A flow meter of 140 g has to be fixed to the outside of a drone's 3 mm HDPE spray tank, and the tank's wall must not be pierced. We need the piece between them, 1,000 a year.

Take the tank's wall as the datum. It is flat and upright here, in a niche about 90 mm wide. The meter's fixing ears must sit 11 mm off the wall. They are 3 mm thick, with two 4.2 mm holes 70 mm apart on a level line, and take 3.9 x 13 mm tapping screws. Apart from the meter's weight, the piece feels the pull of four hoses and the vibration of the rotors. Crop chemicals run over it. It stays on the tank for life, while the meter may be changed.

Since the wall can't be drilled, the pad is welded on, and so it must be HDPE like the tank. It is moulded. A base of 84 x 22 mm gives some 1,800 mm² of weld, ample for a 140 g meter and its hoses. It is moulded 3.5 mm thick, close to the tank's 3 mm, so both sides soften alike, and 2.5 mm of it is left after welding.

Two round posts, 9 mm across at the foot, rise to 11 mm and carry the ears. Their 3.2 mm holes let the tapping screws cut their own thread. A screw reaches 13 - 3 = 10 mm deep and stops 1 mm short of the tank's wall, provided that the posts still stand 11 mm off it after welding. The weld squeezes out about 1 mm, so a pad moulded 11 mm high would leave the ears some 10 mm off the wall and the screws' tips touching it. The base therefore has 1 mm more underneath, which makes the pad 12 mm high before it is welded, and the welding jig stops the posts' tops at 11 mm. The holes run right through the pad, so a plain core pin forms them. Posts, holes and rim all have draft, and the corners are rounded.

CAD program (FreeCAD, mm):

```python
"""Meter pad. Welded into the tank's niche; the flow meter is screwed to it."""

import math

import FreeCAD as App
import Part
from FreeCAD import Vector

Z = Vector(0, 0, 1)
SIDES = (-1, 1)
MELT = 1  # squeezed out by the weld; z = 0 is the tank's wall


def tan(angle):
    return math.tan(math.radians(angle))


def rounded_rectangle(length, width, radius, z):
    x, y = length / 2, width / 2
    cx, cy = x - radius, y - radius
    return Part.Wire([
        Part.makeLine(Vector(-cx, -y, z), Vector(cx, -y, z)),
        Part.makeCircle(radius, Vector(cx, -cy, z), Z, 270, 360),
        Part.makeLine(Vector(x, -cy, z), Vector(x, cy, z)),
        Part.makeCircle(radius, Vector(cx, cy, z), Z, 0, 90),
        Part.makeLine(Vector(cx, y, z), Vector(-cx, y, z)),
        Part.makeCircle(radius, Vector(-cx, cy, z), Z, 90, 180),
        Part.makeLine(Vector(-x, cy, z), Vector(-x, -cy, z)),
        Part.makeCircle(radius, Vector(-cx, -cy, z), Z, 180, 270),
    ])


def boss(d, at, way, length, draft):
    """A round boss or pocket that narrows by its draft."""
    return Part.makeCone(d / 2, d / 2 - length * tan(draft), length, at, way)


inset = (2.5 + MELT) * tan(1)
pad = Part.makeLoft([
    rounded_rectangle(84, 22, 5, -MELT),
    rounded_rectangle(84 - 2 * inset, 22 - 2 * inset, 5 - inset, 2.5),
], True, True)
for s in SIDES:
    pad = pad.fuse(boss(9, Vector(s * 35, 0, 2), Z, 9, 1.5))
    pad = pad.cut(boss(3.2, Vector(s * 35, 0, 11), -Z, 11 + MELT, 0.6))

result = pad.removeSplitter()
Part.show(result)
```
